Above a robot's thigh, a motor drive hangs under a flat metal base, with its circuit board facing up into a hole in that base. Close the hole against dust, and hold the wires.

The datum is the base's top face, on the drive's axis. The hole is 44 across and 3 deep, then widens. A slot, 11 wide and 9 deep, runs from it to the base's edge; an arm stands across the slot, 45.5 from the axis. A drum turns 2.5 above the face; the base is put up under it from below, with drive and lid already in place, and bolted to an arm at each end.

Two leads, each of three cores side by side (7.2 × 2.6), reach the board. One comes in along the slot's floor. The other leaves the board 17.5 from the axis, crosses to the axis 1.8 below the face, and goes down a tube. There it is twisted as the leg turns through 245°, and its solder joints must not feel that. 2,000 a year, removable without tools.

Sealing, gripping wires and coming off by hand all call for something elastic, so one piece is moulded in TPU.

A disc of 50 × 1.2 lies on the base and leaves 1.3 mm to the drum. A collar under it, 2.6 deep, measures 44.4 across in a 44 hole. That squeeze holds the lid and seals it, so it needs no screws.

A tongue, 14 wide, covers the slot and stops 0.5 before the arm. Under it a dam fills the slot down to its floor, oversize on each side by 0.2 at the top and 0.1 at the floor, with a notch for the incoming lead. Under the drum the lid can't lift out: the dam needs 9 mm and has 1.3. So in the robot it misses the need to come off without tools: both arms must be unbolted first, and the base taken off with the front one, which is pinned to it; only then does the lid come off by hand. To meet the need in place, the base must hang 10 lower on longer arms, which leaves 11.3 over the lid, and the shells round it, now held by a screw each, must open by hand.

A comb hangs between the board's solder joints and the axis, 4.2 deep. Its gap is about 0.2 narrower than the row of cores, so it grips them. The twist from the tube ends there and doesn't reach the joints.

The part in build123d (millimetres):

```python
"""Yaw lid. z points up along the drive's axis, and the base's top face lies at z = -57.5; the slot runs toward -x."""

import math
from build123d import *

DRAFT = math.tan(math.radians(1.5))  # the upright sides of covers and castings lean so much
PITCHES = {2.5: 0.45, 3: 0.5, 4: 0.7, 5: 0.8, 16: 1}
LEAD_IN = 0.4
LEAD_R = (17.5, 22.3)
LEAD_ROW = (7.2, 2.6)
BASE_Z = (-57.5, -69)
ARM_X = (45.5, 55)
LEAD_WAY = 11
BASE_BORE = 44
SLOT_FLOOR = BASE_Z[1] + 2.5
YAW_LID, LID_SPIGOT, LID_SQUEEZE, LID_DAM_X, LID_COMB = (50, 1.2, 14), (1.5, 2.6), 0.2, -36, (2, 13, 4.2)  # diameter, thickness, tongue; wall, depth; the comb's size
Z = Vector(0, 0, 1)


def facing(at, way):
    """The place at a point whose z points that way."""
    return Plane(origin=at, z_dir=way).location


def across(axis, at):
    """The sketch plane across "x", "y" or "z" at that coordinate; its u and v are the two other axes in order."""
    return {"x": Plane.YZ.offset(at), "y": Plane.XZ.offset(-at), "z": Plane.XY.offset(at)}[axis]


def outline(points):
    """A face from its corners (u, v); (u, v, r) is rounded, and ("arc", u, v) bends that side through a point."""
    edges, corners = [], [k for k, p in enumerate(points) if p[0] != "arc"]
    for k, after in zip(corners, corners[1:] + corners[:1]):
        via = points[(k + 1) % len(points)]
        ends = points[k][:2], points[after][:2]
        edges.append(Edge.make_three_point_arc(ends[0], via[1:], ends[1]) if via[0] == "arc" else Edge.make_line(*ends))
    face = Face(Wire(edges))
    for u, v, r in (p for p in points if p[0] != "arc" and len(p) == 3):
        face = face.fillet_2d(r, [face.vertices().sort_by_distance((u, v, 0))[0]])
    return face


def inset(face, by):
    """The same outline, that much further in."""
    return Face(face.outer_wire().offset_2d(-by, kind=Kind.INTERSECTION)) if by else face


def tapered(first, last, axis, start, end):
    """A drafted prism: straight from one outline to another with as many sides."""
    return Solid.make_loft([(across(axis, at) * face).outer_wire() for face, at in ((first, start), (last, end))], ruled=True)


def box(x, y, z):
    """A block between two values on each axis."""
    return Solid.make_box(*(abs(b - a) for a, b in (x, y, z)), Plane((min(x), min(y), min(z))))


def turned(profile, at=(0, 0, 0), way=Z):
    """A profile of (radius, height) turned about an axis."""
    return Solid.revolve(Plane.XZ * outline(profile), 360, Axis.Z).moved(facing(at, way))


def joined(first, *others):
    """Bodies fused into one."""
    return Compound(first.fuse(*others).solids())


def less(body, *cutters):
    return Compound(body.cut(*cutters).solids())


def rectangle(u, v, r=0.0):
    return outline([(a, b, r) if r else (a, b) for a, b in ((u[0], v[0]), (u[1], v[0]), (u[1], v[1]), (u[0], v[1]))])


def drafted(face, axis, start, end, slope=DRAFT):
    """A prism that narrows from its first end, to leave a mould."""
    return tapered(face, inset(face, slope * abs(end - start)), axis, start, end)


def cutters(holes, above=0.6):
    """What the drills, taps and counterbores take away."""
    bodies = []
    for h in holes:
        r, core = h.d / 2, (h.d - PITCHES[h.d] * h.tap) / 2 if h.tap else h.d / 2
        mouth = [(r, -above)]
        if h.bore:
            mouth = [(h.bore[0] / 2, -above), (h.bore[0] / 2, h.bore[1]), (r, h.bore[1])]
        elif h.sink:
            mouth = [(h.sink / 2 + above, -above), (r, h.sink / 2 - r)]
        end = [(r, h.depth + 0.6), (0, h.depth + 0.6)]
        if not h.through:
            full = h.depth + (2 * PITCHES[h.d] if h.tap else 0)
            end = [(r, h.depth), *([(core, h.depth), (core, full)] if h.tap else []), (0, full + 2 * h.point * core)]
        bodies.append(turned([(0, -above), *mouth, *end], h.at, h.way))
    return bodies


def moulded(outside, core, holes=(), slides=()):
    """A moulding: what its cavity forms, less its core and slides, and the holes that are drilled afterwards."""
    with BuildPart() as piece:
        add(outside, clean=False)
        for tool in (core, *slides):
            add(tool, mode=Mode.SUBTRACT, clean=False)
        if holes:
            add(cutters(holes), mode=Mode.SUBTRACT, clean=False)
    return piece.part


def yaw_lid_moulding():
    """It plugs the base's bore, drawn at its free size. A dam shuts the slot round the lead that comes in; a comb grips the one that goes down the tube, so that its solder joints aren't wrung."""
    (d, thick, tongue), (wall, deep), (comb, wide, high), seat = YAW_LID, LID_SPIGOT, LID_COMB, BASE_Z[0]
    root, tip, r = -math.sqrt(d * d - tongue * tongue) / 2, 0.5 - ARM_X[0], BASE_BORE / 2 + LID_SQUEEZE
    plan = outline([(tip, tongue / 2), (tip, -tongue / 2), (root, -tongue / 2), ("arc", d / 2, 0), (root, tongue / 2)])
    spigot = turned([(r - wall, seat), (r, seat), (r - 0.05, seat - deep + LEAD_IN), (r - LEAD_IN, seat - deep), (r - wall + 0.05, seat - deep)])
    hanging = lambda x, long, broad, foot: drafted(rectangle((x - long / 2, x + long / 2), (-broad / 2, broad / 2)), "z", seat, foot, 0.012)
    notch = lambda x, broad, top: drafted(rectangle((x - 3, x + 3), (-broad / 2 - 0.05, broad / 2 + 0.05)), "z", SLOT_FLOOR - 1, top, 0.012)
    dam = less(hanging(LID_DAM_X, comb, LEAD_WAY + 2 * LID_SQUEEZE, SLOT_FLOOR), notch(LID_DAM_X, LEAD_ROW[0], SLOT_FLOOR + LEAD_ROW[1]))
    fingers = less(hanging(-LEAD_R[0] / 2, comb, wide, seat - high), notch(-LEAD_R[0] / 2, LEAD_ROW[0] - 0.1, seat))
    return joined(drafted(plan, "z", seat + thick, seat), spigot, dam, fingers), box((-60, 40), (-40, 40), (seat + thick, seat + 5))


result = moulded(*yaw_lid_moulding())
```
